At one end of a plasma cutting fixture, sparks must be kept from flying over the frame toward a control enclosure that stands 70 mm outside it. The guard sits on a 60 mm square steel rail; from the middle of the rail's top face as datum, outward positive, a chute's sheet already covers the top from −34 to −3 mm, the frame's outer skin is flush at 32 mm, and the plates being cut have their upper face 37 mm above the rail. Along the rail the neighbouring side guards begin 720 mm either way from its middle, slag and heat reach the guard every day, and 20 are needed a year.

Only the outer half of the rail is free, so I fold an angle from 2 mm S235. Its foot lies on the rail from 2 to 32 mm, which leaves a 5 mm strip beside the chute's sheet for welding. Its wall rises from the rail's outer edge, flush with the skin below.

The wall is 120 mm high. That puts its edge 83 mm above the plates, in the way of sparks thrown outward, while the torch still comes in over the top.

The length is 1,436 mm, 2 mm short of the side guards at each end. As their walls stand farther out, a slot of about 30 mm stays open at each corner; I accept it, as few sparks go there.

Steel stands the slag, where plastic or aluminium would pit or melt. One laser cut and one bend with a 2 mm inside radius make the piece, and the fold keeps the thin wall straight. It is painted.

The model, in CadQuery:

```python
"""End guard. From the middle of the rail's top face, x points outward, y up, and z runs along the rail."""

import cadquery as cq

FIXTURE = (2830, 1500, 600)
FRAME_TUBE = (60, 6)
SHEET_T = 2
GUARD_H = 120
BEND_R = 2  # inner radius

LEG_V = FIXTURE[1] / 2 - SHEET_T - FRAME_TUBE[0] / 2
inner_x = FRAME_TUBE[0] / 2
outer_x = inner_x + SHEET_T

guard = (
    cq.Workplane("XY")
    .polyline([
        (2, 0),
        (outer_x, 0),
        (outer_x, GUARD_H),
        (inner_x, GUARD_H),
        (inner_x, SHEET_T),
        (2, SHEET_T),
    ])
    .close()
    .extrude(LEG_V, both=True)
    .edges("|Z and >X and <Y")
    .fillet(BEND_R + SHEET_T)
    .edges(cq.selectors.NearestToPointSelector((inner_x, SHEET_T, 0)))
    .fillet(BEND_R)
)

result = guard
```
